A palletizing robot turns on a slewing ring of 400 mm race diameter. This part is the seat between the ring's fixed outer half and the welded base.

- Below it: a drum of 426 mm outside diameter with a 10 mm wall, and nine radial ribs, 12 mm thick, reaching out to 241 mm from the axis at their top. The first rib is at 10°, the rest every 40°.
- Above it: the ring, held by twelve M12 screws on a 455 mm circle, the first at 15°. Each screw reaches 22 mm below the ring. Two 8 mm dowels at 0° and 180° on the same circle keep the ring from shifting on the seat. The ring's turning inner half, within the 400 mm race, has its underside 10 mm higher than the fixed half's.
- Beside it: a drive pinion whose teeth come to 245 mm from the axis and reach 2.5 mm below the ring's underside.
- Cables rise through the ring's 310 mm bore.
- Load: 8 kN down, 4 kN m of tilt and 2.8 kN m of torque.
- 120 a year.

The ring needs a flat face and good threads, and the welding beneath would spoil both. So the seat is laser-cut from 25 mm S235 plate and welded to drum and ribs. Only then is it ground flat to 24.5 mm, tapped and reamed.

The outside is 486 mm. That is 2 mm inside the pinion's teeth, which dip below the seat's top face, and 2 mm beyond the ends of the ribs, which leaves a ledge for the weld. The 390 mm bore lies 8 mm inside the drum's inner wall, supports the ring's fixed half right to its inner edge and leaves the cables free.

The thickness takes the whole 22 mm of screw. The tilt loads the worst screw with only 4 x 4,000 / (12 x 0.455) = 2.9 kN, so twelve M12 have plenty in hand. Their holes lie outside the drum's wall and between the ribs, so taps run through freely. The two dowel holes are reamed to 8 mm.

The model, in FreeCAD:

```python
"""Ring seat."""

import math

import FreeCAD as App
import Part
from FreeCAD import Vector

CENTRE = [(0, 0)]


def polar(radius, angle, about=(0, 0)):
    return (about[0] + radius * math.cos(math.radians(angle)), about[1] + radius * math.sin(math.radians(angle)))


def bolt_circle(diameter, count, start=0):
    return [polar(diameter / 2, start + 360 * k / count) for k in range(count)]


DOWEL_D = 8
SEAT_D, SEAT_BORE, SEAT_T = 486, 390, 24.5  # ground from 25 mm plate
OUTER_CIRCLE = 455
OUTER_BOLTS = bolt_circle(OUTER_CIRCLE, 12, 15)
OUTER_DOWELS = bolt_circle(OUTER_CIRCLE, 2)


def holes(diameter, points=CENTRE):
    return [Part.makeCylinder(diameter / 2, SEAT_T, Vector(x, y, 0)) for x, y in points]


def make_ring_seat():
    seat = Part.makeCylinder(SEAT_D / 2, SEAT_T)
    return seat.cut(holes(SEAT_BORE) + holes(12, OUTER_BOLTS) + holes(DOWEL_D, OUTER_DOWELS))


result = make_ring_seat()
Part.show(result)
```
